- Handle tube of a two-handed crimping tool, between a cast head and a rubber grip. 20,000 a year.
- Datum: the head's shoulder, where the tube's mouth seats.
- Head: an iron spigot, 20.04 mm in diameter and 40 mm long, with a 1 mm root radius.
- Spring pin, 5 × 18 mm, across the joint at 20 mm, square to the plane in which the handle bends. It enters from one side and must not show on the other.
- Grip: moulded with an 18.4 mm bore to stretch over 20 mm, from 144 mm to the tube's end at 251 mm.
- Load: 600 N sideways at 248 mm, without lasting bend.
- Rain, mud and knocks.

The grip fixes 20 mm at one end, while the spigot needs a wall round 20 mm at the other, so the tube has to taper. I turn it from drawn S355 tube, 24 mm outside with a 17 mm bore.

The mouth is bored to 20 mm for 42 mm, which gives a 0.04 mm press fit with 2 mm of wall and lets the spigot seat on its shoulder. A 1 mm chamfer clears the root radius.

The outside stays at 24 mm for 39 mm, then tapers to 20 mm at 102 mm, with blends of 300 mm radius. The wall is thinnest from there on, 1.5 mm, and the bending is worst just before that point: 600 × 149 / 379 = 236 MPa, against 355 MPa for the steel.

The pin's hole is drilled with the spigot in place, through one wall only. It lies on the neutral axis, so it costs little strength. Powder coat keeps the weather off.

CAD program (CadQuery, mm):

```python
"""Tube."""

from math import atan2, cos, radians, sin, tan
import cadquery as cq

SOCKET_D, SOCKET_DEPTH, SOCKET_RUN_OUT = 20, 42, 4  # bored in the tube
SPIGOT_ROOT = 1
CROSS_PIN_AT = 20
CROSS_PIN_D = 5
CROSS_PIN_L = 18
CROSS_HOLE_DEPTH, DRILL_POINT = CROSS_PIN_L + 1, 118  # full diameter, from the tube's outside
TUBE_D, TUBE_END_D, TUBE_L, TAPER_FROM, TAPER_TO, TAPER_BLEND = 24, 20, 251, 45, 96, 300
TUBE_BORE, TUBE_CHAMFER = 17, 0.4  # thick tube, turned instead of swaged


def cross_hole():
    """The one hole for the cross pin, through the tube's rear wall and on into the spigot."""
    radius = CROSS_PIN_D / 2
    return (
        cq.Workplane("XY", origin=(-TUBE_D / 2, 0, CROSS_PIN_AT))
        .polyline([(0, 0), (CROSS_HOLE_DEPTH + radius / tan(radians(DRILL_POINT / 2)), 0), (CROSS_HOLE_DEPTH, radius), (0, radius)])
        .close()
        .revolve(360, (0, 0, 0), (1, 0, 0))
    )


# the blends start and end this far from the taper's corners
taper_angle = atan2((TUBE_D - TUBE_END_D) / 2, TAPER_TO - TAPER_FROM)
blend = TAPER_BLEND * tan(taper_angle / 2)
blend_x, blend_z = blend * sin(taper_angle), blend * cos(taper_angle)

tube = (
    cq.Workplane("XZ")
    .moveTo(TUBE_BORE / 2, SOCKET_DEPTH + SOCKET_RUN_OUT)
    .lineTo(SOCKET_D / 2, SOCKET_DEPTH)
    .lineTo(SOCKET_D / 2, SPIGOT_ROOT)
    .lineTo(SOCKET_D / 2 + SPIGOT_ROOT, 0)
    .lineTo(TUBE_D / 2, 0)
    .lineTo(TUBE_D / 2, TAPER_FROM - blend)
    .tangentArcPoint((TUBE_D / 2 - blend_x, TAPER_FROM + blend_z), relative=False)
    .lineTo(TUBE_END_D / 2 + blend_x, TAPER_TO - blend_z)
    .tangentArcPoint((TUBE_END_D / 2, TAPER_TO + blend), relative=False)
    .lineTo(TUBE_END_D / 2, TUBE_L - TUBE_CHAMFER)
    .lineTo(TUBE_END_D / 2 - TUBE_CHAMFER, TUBE_L)
    .lineTo(TUBE_BORE / 2, TUBE_L)
    .close()
    .revolve(360, (0, 0, 0), (0, 1, 0))
    .cut(cross_hole())
)

result = tube
```
